An oil tank for a cart's hydraulic lift is made from a folded shell on a flat floor. This part closes one end.

- The opening is 524 mm wide and 219 mm high. Its two upper corners have an inside radius of 10 mm; the lower two are square.
- Shell and floor are 8 mm steel.
- The tank breathes to the air, so the only pressure is from oil up to 219 mm deep, plus gentle surging when the cart brakes.
- It must stay oil-tight on a moving vehicle.
- No pipe or fitting passes through this wall.

Oil 219 mm deep presses with only 2 kPa at the bottom, about 110 N over the whole wall. Tightness matters here and strength doesn't.

I make it a flat S235 blank, 4.8 mm thick and laser cut. That is stiff enough to stay flat, and thick enough for a continuous weld to the 8 mm shell without burning through.

It goes inside the opening rather than over the end. It can then be set back slightly, so the weld lies in a corner between wall and shell and needs no prepared edge. The upper corners carry the shell's own 10 mm radius; square ones would foul the bends and rounder ones would leave a wider gap to fill. With no holes and no bends, the same blank closes either end. It is painted after welding.

A blank exactly as large as the opening would jam if the folded shell came out even slightly narrow or low. So this one is 522 mm wide and 218 mm high; centred and standing on the floor, it has 1 mm of room at each side and at the top, and 1.4 mm at the round corners, which the weld closes.

The part in build123d (millimetres):

```python
"""Tank end."""

from build123d import *

T5 = 4.76
T8 = 7.94
TANK = (1290, 540, 235)
TANK_RADIUS = 10
ROOM = 1  # at each side and at the top, for a shell folded slightly narrow or low; the weld closes it
CUT = Mode.SUBTRACT


def circles(d, points):
    """Round holes in the open sketch."""
    with Locations(*points):
        Circle(d / 2, mode=CUT)


width = TANK[1] - 2 * T8 - 2 * ROOM
height = TANK[2] - 2 * T8 - ROOM  # it stands on the floor
radius = TANK_RADIUS
t = T5
holes = ()

with BuildPart() as wall:
    with BuildSketch() as face:
        Rectangle(width, height, align=(Align.CENTER, Align.MIN))
        fillet(face.vertices().group_by(Axis.Y)[-1], radius)
        for hole in holes:
            circles(*hole)
    extrude(amount=t / 2, both=True)

result = wall.part
```
